- A pair of these holds a sheet-steel cowl in front of a hydraulic motor on a boat's propeller leg.
- Datum: the motor's seat, on the leg's axis. The motor's square flanges reach 105 mm forward; the cowl's flat nose has its inner face at 145 mm, from 52 to 271 mm above the seat.
- Below the seat a 16 mm thick fin stands out from the leg, with two M12 clearance holes 122 mm forward, at 73 and 173 mm down. One bar lies on each side of it.
- The cowl comes off for work on the motor.
- Load: a 7 kg cowl, and a 1 kN push on its nose, 160 mm above the seat, from floating debris.
- Under slurry at times.
- 160 a year.

Only 40 mm lies between motor flange and cowl, so the support must be slim there and deep in the direction of the push. A flat bar on edge does that: 10 mm S355, laser cut, welded to the cowl and painted with it.

It is 38 mm deep, from 107 to 145 mm forward, which keeps 2 mm off the flanges. Its front edge lies along the cowl's nose for 98 mm, enough for a long weld. Over its top 90 mm it tapers to 15 mm.

Two 13.5 mm holes match the fin. The bars clamp it from both sides, so two bolts free the whole cowl.

The push bends the pair at the upper bolt by 1 kN × 233 mm = 233 N m, about 60 MPa through the holes.

CAD program (CadQuery, mm):

```python
"""Cowl bar."""

import cadquery as cq

HEX = {
    6: (10, 4, 5.2, 7, 1, 6.6),
    8: (13, 5.3, 6.8, 9.2, 1.25, 9),
    10: (16, 6.4, 8.4, 11.4, 1.5, 11),
    12: (18, 7.5, 10.8, 14.4, 1.75, 13.5),
    16: (24, 10, 14.8, 19.6, 2, 17.5),
    20: (30, 12.5, 18, 24, 2.5, 22),
}
CLEAR = {d: sizes[5] for d, sizes in HEX.items()}
FLANGE = 210
FIN_HOLES = [(122, -73), (122, -173)]
COWL_NOSE = 145
COWL_BAR_T = 10

t = COWL_BAR_T
shape = [(FLANGE / 2 + 2, -200), (COWL_NOSE, -200), (COWL_NOSE, 150), (COWL_NOSE - 15, 150), (FLANGE / 2 + 2, 60)]

result = (
    cq.Workplane("XZ")
    .polyline(shape)
    .close()
    .extrude(t / 2, both=True)
    .edges("|Y")
    .edges("<Z")
    .fillet(8)
    .faces("<Y")
    .workplane(origin=(0, 0, 0))
    .pushPoints(FIN_HOLES)
    .hole(CLEAR[12])
)
```
